Fingers must not reach a running belt through the slot in a vertical axis's cover. An arm comes out through that slot and travels 100 mm. Below the arm, a plate outside the cover already keeps fingers out of the slot. Please guard the part above it with something that travels along.

Heights are from the middle of travel, widths from the cover's middle.
- Slot: 30 mm wide, centred 4 mm left, from -80 to +130.
- Cover: 77 mm wide inside.
- A fixed guard hangs down to +78. It stands 3 mm in front of the carriage's face.
- A cap closes the top at +172.
- The belt's front edge runs 14 mm behind the carriage's face.
- The arm bolts to the carriage's face with two M5 screws, 4 mm left, at -11 and +17 from the carriage's middle. Two 4 mm pins locate it, at 12 mm left, -3, and 2 mm left, +8.

600 a year, for a dry hall.

A flat plate clamped between carriage and arm needs no fixings of its own. Steel DC01, 1.5 mm thick, fills half of the 3 mm in front of the carriage and passes the fixed guard with 1.5 mm to spare.

The plate is 73 mm wide, which leaves 2 mm on each side in the cover. It reaches from 28 mm below the carriage's middle to 123 mm above it. At the bottom of travel that edge stands at +73, so a 5 mm gap remains below the fixed guard. ISO 13857 asks for 10 mm behind a 5 mm slot, and the belt runs 14 mm behind the plate. A plate that stayed 4 mm under the cap would leave a 10 mm gap, and a finger would get through that to the belt: behind a 10 mm slot, 80 mm is asked for. Even a plate that touched the cap would leave 6 mm, the most for which 10 mm is enough, and have no room to run.

At the top of travel the edge stands at +173, 1 mm above the cap's underside. The cap's designer is therefore asked for a groove across that underside, 4 mm wide and 5 mm deep, centred over the plate. It leaves 4 mm of room above the edge; without it, the plate would strike the cap.

The pin holes are 4.3 mm: the pins locate the arm, and the plate must not fight them. It is laser cut, tumbled to smooth its edges, and blackened.

The model, in FreeCAD:

```python
"""Shutter. Rides between carriage and arm (the neck), to keep fingers in the cover's slot off the belt. z = 0 is the carriage's middle, y = 0 its face."""

import FreeCAD as App
import Part
from FreeCAD import Vector

FRONT = Vector(0, -1, 0)
M5_CLEAR = 5.5
SHEET = 1.5
Z_WING_H = 56
NECK_U = -4
NECK_ZS = (-11, 17)
NECK_PIN, NECK_PINS = 4, [(-12, -3), (-2, 8)]
GUARD_W = 73
SHUTTER_TOP = 123  # leaves a 5 mm gap below the fixed guard; enters the cap's groove at the top of travel


def drilled(shape, points, d):
    holes = [Part.makeCylinder(d / 2, SHEET, Vector(x, 0, z), FRONT) for x, z in points]
    return shape.cut(holes)


shutter = Part.makeBox(GUARD_W, SHEET, Z_WING_H / 2 + SHUTTER_TOP, Vector(-GUARD_W / 2, -SHEET, -Z_WING_H / 2))
corners = [e for e in shutter.Edges if abs(e.BoundBox.YLength - SHEET) < 0.01]
shutter = shutter.makeFillet(3, corners)
shutter = drilled(shutter, [(NECK_U, z) for z in NECK_ZS], M5_CLEAR)
shutter = drilled(shutter, NECK_PINS, NECK_PIN + 0.3)

result = shutter
Part.show(result)
```
